Three belt drive units stand side by side on a robot's arm: two motors and a bearing housing. Each needs a base on which it can be shifted to tension its belt, then fixed. Datum: the unit's axis, x along the arm.

- Arm: two flat shelves whose edges lie 38 mm either side of the axis, each with two M4 threads at x ±12, y ±45 mm.
- Unit: 30 mm pilot, up to 3 mm long, and four M4 screws on a 46 mm circle at 45°, entering from above with 5 mm of thread or less.
- Shift: at least 1.5 mm either way along x. A spring gauge with two hooks pulls the unit.
- Next unit: 52 mm away at the closest.
- Cable bracket: its two feet lie on the shelves beside the bearing housing, their edges 26 mm from its axis along x.
- Belt pull: up to 475 N along x.
- 1,500 a year, one design for all.

All three units share one pilot and screw circle, so one plate serves them. It is 102 mm long to lie 13 mm deep on each shelf, and 46 mm wide, which leaves 6 mm to the next plate and 3 mm to the bracket's feet, or 1 mm when the plate is shifted fully toward them.

Four slots of 4.5 mm, 4 mm long between centres, let it move 2 mm either way. Friction then holds it: four M4 screws at 5 kN each and a coefficient of 0.15 give 3 kN against a 475 N pull. Two 5 mm holes on the cross axis take the gauge's hooks, so the pull is straight.

Steel 4 mm thick gives the unit's screws more than five turns of M4 thread in the plate itself, without nuts beneath, and holds the whole pilot.

The outline and slots are laser cut. The 30 mm pilot bore sets the shaft's place, so it is bored on the mill, where the threads are tapped too. Zinc protects it.

The part in build123d (millimetres):

```python
"""Tension plate."""

import math
from build123d import *

CLEAR = {3: 3.4, 4: 4.5, 5: 5.5, 6: 6.6, 8: 9}
LEAD_IN = 0.5


def circle_of(d, count, start=0.0, x=0.0):
    """Places spaced evenly on a circle about (x, 0)."""
    turns = [math.radians(start + 360 * k / count) for k in range(count)]
    return [(x + d / 2 * math.cos(t), d / 2 * math.sin(t)) for t in turns]


def both_sides(*places):
    return [(x, side * y) for x, y in places for side in (1, -1)]


SERVO_40 = dict(side=40, flange=5, body=58, encoder=22, pilot=30, pilot_h=2.5, circle=46, screw=4, shaft=8, shaft_l=25, rotor=19, plug=10)


def motor_screws(servo, x=0.0):
    return circle_of(servo["circle"], 4, 45, x)


PLATE_L, PLATE_W, PLATE_H, PLATE_CORNER, PLATE_SLIDE = 46, 102, 4, 4, 4
PULL_HOLES, PULL_HOLE = both_sides((0, 34)), 5  # for the hooks of the spring gauge that sets a belt's tension
PLATE_SLOTS = both_sides((12, 45), (-12, 45))
ON_FLOOR = (Align.CENTER, Align.CENTER, Align.MIN)


def rounds(places, d, z0, z1, mode=Mode.ADD):
    """Upright cylinders from z0 to z1."""
    with Locations([(x, y, min(z0, z1)) for x, y in places]):
        Cylinder(d / 2, abs(z1 - z0), align=ON_FLOOR, mode=mode)


def bores(places, d, z0, z1):
    rounds(places, d, z0, z1, Mode.SUBTRACT)


def lathe_profile(corners):
    """Half a section from (diameter, z) corners."""
    with BuildSketch(Plane.XZ) as section:
        Polygon(*[(d / 2, z) for d, z in corners], align=None)
    return section.sketch


def turned(corners):
    with BuildPart() as body:
        revolve(lathe_profile(corners), Axis.Z)
    return body.part


def seat(place, d, z, floor, lead=LEAD_IN):
    """A bored seat that opens at z with a lead-in."""
    way = math.copysign(1, floor - z)
    hole = turned([(0, z - way), (d + 2 * lead, z - way), (d + 2 * lead, z), (d, z + way * lead), (d, floor), (0, floor)])
    with Locations(place):
        add(hole, mode=Mode.SUBTRACT)


def holes(places, d):
    with Locations(places):
        Circle(d / 2, mode=Mode.SUBTRACT)


def tension_plate_outline():
    with BuildSketch() as plan:
        RectangleRounded(PLATE_L, PLATE_W, PLATE_CORNER)
        with Locations(PLATE_SLOTS):
            SlotCenterToCenter(PLATE_SLIDE, CLEAR[4], mode=Mode.SUBTRACT)
        holes(PULL_HOLES, PULL_HOLE)
    return plan.sketch


with BuildPart() as plate:
    extrude(tension_plate_outline(), PLATE_H)
    seat((0, 0), SERVO_40["pilot"], PLATE_H, 0)
    bores(motor_screws(SERVO_40), 4, 0, PLATE_H)

result = plate.part
```
